A gearmotor needs a permanent plate for its ratings, wiring and serial number. It goes on the painted steel fan cover, a cylinder 102 mm in diameter.

Measured from the cover's front rim, the free band runs from 13 mm, where the screw heads end, to 49 mm, where the cover starts to round off. Centre the plate 90° round from the lead exit; the lead notch takes up 12° either side of that exit. The text needs at least 60 × 28 mm. The surface gets warm, and the plate must lie flat against it without lifting at the ends. 8,000 a year.

Half-hard aluminium foil, 1050-H14 and 0.2 mm thick, takes print and keeps a bend. It is blanked in a press and curved in the same tool.

The height is 32 mm, which leaves 4 mm of the 36 mm band for placing it by hand. That room is badly shared as drawn: the plate runs from 16.5 to 48.5 mm, with 3.5 mm free toward the screw heads but only 0.5 mm before the rounding, where its rear edge would lift. It must move forward to start 15 mm from the rim, which gives 2 mm on each side; the plate itself stays as it is. It spans 76° of the cover, an arc of 51 × 1.326 = 68 mm, so the text has its 60 mm and the ends stay well away from the lead notch.

The inner radius is 51 mm, the same as the cover's. Foil that is already curved has no spring to peel its ends off the adhesive. There are no holes, so the cover needs none either.

The model, in build123d:

```python
"""Nameplate. Foil, bent to the shroud, which is the fan cover.

It starts on +X, which on the motor is 52 degrees round from the lead exit.
Its front edge is z = 0, which is 16.5 mm behind the cover's front rim.
"""

from build123d import *

SHROUD_D = 102
PLATE_T = 0.2
PLATE_SPAN = 76
PLATE_L = 32


def half_section(points):
    """A closed outline of (radius, z) points, to be revolved about Z."""
    with BuildSketch(Plane.XZ) as section:
        with BuildLine():
            Polyline(*points, close=True)
        make_face()
    return section.sketch


with BuildPart() as plate:
    r = SHROUD_D / 2
    revolve(half_section([(r, 0), (r + PLATE_T, 0), (r + PLATE_T, PLATE_L), (r, PLATE_L)]), Axis.Z, PLATE_SPAN)

result = plate.part
```
